This part closes the rear of an air-bearing shaft and carries the motor's magnets. All distances run rearward from its thrust face.

- The face bears on the shaft's end, 36 mm across with a 16 mm bore and six M2.5 threads, 6.5 mm deep, on a 29 mm circle, and must centre there without play. From 37 mm outwards it runs 9 µm from a fixed 420 steel sleeve. The surrounding bore is 50 mm.
- Spent air arrives down the shaft's bore and must escape ahead of the motor.
- Balance screws must be reachable radially at 13 mm; the housing there is 47.5 mm inside.
- Magnet rotor: 14 mm bore, from 25 to 45 mm, clamped by an M12 × 0.75 nut 4 mm thick.
- Encoder disc: 8 mm bore, from 51 to 57.8 mm.
- An earthing button touches the end at 68.5 mm, behind a 5 mm hole that starts at 63 mm.

Speed 15,000 rpm, peak torque 0.4 N m, 200 a year.

Thrust face, magnets and encoder disc must share one axis, so I make them one piece. It is turned from 420 bar; the thrust face is hardened, then ground in one holding with the pilot and both stub seats, and lapped. The pilot and the stub seats lie on opposite sides of the disc, so that holding must be between centres, which need a seat at each end. The mouth of the pilot's bore has a 60° chamfer out to 14 mm, for a centre cut back to 10 mm across, as a full point would strike the step to the 6 mm bore first, and the 4 mm end has a 1 mm centre hole, 2.12 mm at its mouth; the button rubs on the ring round it, which is 3 mm across outside.

The thrust disc is 49.5 mm across and 6 mm thick. A 16.01 mm pilot, bored out to 13 mm, centres it tightly without swelling the shaft. Behind the disc a 40 mm collar takes six M2.5 screws on a 29 mm circle and, between them, six radial M3 balance threads at 13 mm. Air passes down a 6 mm bore and out through a 2.5 mm cross hole at 9 mm.

The neck should be thick for stiffness. At 22 mm it clears the screws' counterbores by 1.1 mm. The stub then steps down to 13.98, M12, 7.98 and 4 mm, so everything slides on from the rear. Peak torque puts only 16 × 400 / (π × 13.98³) = 0.75 MPa into the magnet seat.

CAD program (FreeCAD, mm):

```python
"""Rear thrust plate."""

import math
import FreeCAD as App
import Part
from FreeCAD import Vector

PITCH = {1.6: 0.35, 2: 0.4, 2.5: 0.45, 3: 0.5, 5: 0.8}
CLEAR = {1.6: 1.8, 2: 2.4, 2.5: 2.9, 4: 4.5}
CBORE = {1.6: 3.3, 2.5: 4.8, 4: 7.4}
DRILL_POINT = 140
EDGE = 0.3
LEAD_IN = 0.5
CLOSE = 0.02
PILOT_TIGHT = 0.01
RECESS_L = 12
GRIP = 10.5
BOLT_CIRCLE = 29
BOLTS = 6
SLEEVE_L = 50
FLANGE_L = 5.5
THRUST_D = 49.5
REAR_THRUST_T = 6
SHAFT_BORE_D = 16
PILOT_L = 4
PILOT_BORE_D = 13
# Seats for the grinding centres. The pilot's takes a centre cut back to 10 across, which clears the step to the exhaust bore
CENTRE_POINT, PILOT_CENTRE_D = 60, 14
TIP_CENTRE_D, TIP_CENTRE_L, TIP_CENTRE_MOUTH_D = 1, 2.2, 2.12
COLLAR_D, COLLAR_L, COLLAR_TAP_Z, NECK_D, STUB_L, TIP_D, TIP_L = 40, 15.5, 13, 22, 68.5, 4, 10.5
EXHAUST_D, EXHAUST_Z, EXHAUST_BORE_D, EXHAUST_BORE_L = 2.5, 9, 6, 11
BALANCE_D = 3
BALANCE_TAP_L = 9
SEAM_S = 95.5
CAN_SPIGOT_L = 3.5
STATOR_S = 81.5
ROTOR_ID = 14
ROTOR_L = 20
NUT_THREAD = 12
UNDERCUT_D = 10.8
UNDERCUT_W = 1.3
CARRIER_H = 8.5
DISC_SEAT_D = 8
SLEEVE_S = RECESS_L - FLANGE_L
CARRIER_S = SEAM_S + CAN_SPIGOT_L
ENCODER_S = CARRIER_S + CARRIER_H
ROTOR_Z, DISC_Z = (s - SLEEVE_S - SLEEVE_L for s in (STATOR_S, ENCODER_S))
UNDERCUT_Z = ROTOR_Z + ROTOR_L - 0.5
BOLT_ANGLES = [k * 360 / BOLTS for k in range(BOLTS)]
BETWEEN_BOLTS = [a + 180 / BOLTS for a in BOLT_ANGLES]
# How far the cutting tools stand out of the faces they enter
RUN_OUT = 1


def polar(d, angles):
    """Points on a circle of diameter d."""
    return [(d / 2 * math.cos(math.radians(a)), d / 2 * math.sin(math.radians(a))) for a in angles]


BOLT_HOLES = polar(BOLT_CIRCLE, BOLT_ANGLES)


def chamfered(corners):
    """The points of a closed turned section, from corners as (diameter, z), with their chamfers cut."""
    points, out = [Vector(c[0] / 2, 0, c[1]) for c in corners], []
    for k, corner in enumerate(corners):
        p, size = points[k], corner[2] if len(corner) > 2 else 0
        if size:
            out += [p + (q - p).normalize() * size for q in (points[k - 1], points[(k + 1) % len(points)])]
        else:
            out.append(p)
    return out


def turned(corners):
    """A turned piece, revolved about Z from half its section."""
    points = chamfered(corners)
    section = Part.Face(Part.makePolygon(points + [points[0]]))
    return section.revolve(Vector(0, 0, 0), Vector(0, 0, 1), 360)


def point_l(d):
    """The length of a drill's point."""
    return d / 2 / math.tan(math.radians(DRILL_POINT / 2))


def drilled(d, depth, mouth_d=0, mouth_l=0):
    """A blind hole that runs down from z = 0 to the drill's point, with a tapped or reamed mouth if given."""
    mouth = [(mouth_d, RUN_OUT), (mouth_d, -mouth_l), (d, -mouth_l)] if mouth_d else [(d, RUN_OUT)]
    return turned([(0, RUN_OUT), *mouth, (d, -depth), (0, -depth - point_l(d))])


def tapped(d, depth):
    """A blind thread, drilled three pitches deeper."""
    return drilled(d - PITCH[d], depth + 3 * PITCH[d], d, depth)


def centred(d, depth, mouth_d):
    """A blind hole that runs down from z = 0 to the drill's point, with a conical mouth for a grinding centre."""
    mouth_z = (d - mouth_d) / 2 / math.tan(math.radians(CENTRE_POINT / 2))
    return turned([(0, 0), (mouth_d, 0), (d, mouth_z), (d, -depth), (0, -depth - point_l(d))])


def on_side(r, z, angle):
    """A place that looks outward from the axis."""
    turn = App.Placement(Vector(0, 0, 0), App.Rotation(Vector(0, 0, 1), angle))
    return turn * App.Placement(Vector(r, 0, z), App.Rotation(Vector(0, 1, 0), 90))


PILOT_D = SHAFT_BORE_D + PILOT_TIGHT
ROTOR_SEAT_D = ROTOR_ID - CLOSE
DISC_SHAFT_D = DISC_SEAT_D - CLOSE
TIP_Z = STUB_L - TIP_L
REAR_THRUST = [(0, -PILOT_L), (PILOT_D, -PILOT_L, LEAD_IN), (PILOT_D, 0), (THRUST_D, 0, EDGE), (THRUST_D, REAR_THRUST_T, EDGE), (COLLAR_D, REAR_THRUST_T, LEAD_IN),
               (COLLAR_D, COLLAR_L, EDGE), (NECK_D, COLLAR_L, LEAD_IN), (NECK_D, ROTOR_Z, EDGE), (ROTOR_SEAT_D, ROTOR_Z), (ROTOR_SEAT_D, UNDERCUT_Z, LEAD_IN),
               (NUT_THREAD, UNDERCUT_Z), (NUT_THREAD, DISC_Z, LEAD_IN), (DISC_SHAFT_D, DISC_Z), (DISC_SHAFT_D, TIP_Z, LEAD_IN), (TIP_D, TIP_Z, LEAD_IN), (TIP_D, STUB_L, LEAD_IN), (0, STUB_L)]


def groove(d0, d1, z0, z1):
    return turned([(d0, z0), (d1, z0), (d1, z1), (d0, z1)])


plate = turned(REAR_THRUST)
plate = plate.cut(groove(UNDERCUT_D, ROTOR_ID, UNDERCUT_Z, UNDERCUT_Z + UNDERCUT_W))

for x, y in BOLT_HOLES:
    plate = plate.cut(Part.makeCylinder(CLEAR[2.5] / 2, COLLAR_L + 2 * RUN_OUT, Vector(x, y, -RUN_OUT)))
    plate = plate.cut(Part.makeCylinder(CBORE[2.5] / 2, COLLAR_L - GRIP + RUN_OUT, Vector(x, y, GRIP)))

for a in BETWEEN_BOLTS:
    place = on_side(COLLAR_D / 2, COLLAR_TAP_Z, a)
    plate = plate.cut(tapped(BALANCE_D, BALANCE_TAP_L).transformed(place.toMatrix()))

front = App.Placement(Vector(0, 0, -PILOT_L), App.Rotation(Vector(1, 0, 0), 180)).toMatrix()
plate = plate.cut(centred(PILOT_BORE_D, PILOT_L, PILOT_CENTRE_D).transformed(front))
plate = plate.cut(drilled(EXHAUST_BORE_D, PILOT_L + EXHAUST_BORE_L).transformed(front))
plate = plate.cut(Part.makeCylinder(EXHAUST_D / 2, 2 * COLLAR_D, Vector(0, COLLAR_D, EXHAUST_Z), Vector(0, -1, 0)))

plate = plate.cut(centred(TIP_CENTRE_D, TIP_CENTRE_L, TIP_CENTRE_MOUTH_D).translated(Vector(0, 0, STUB_L)))

result = plate.removeSplitter()
Part.show(result)
```
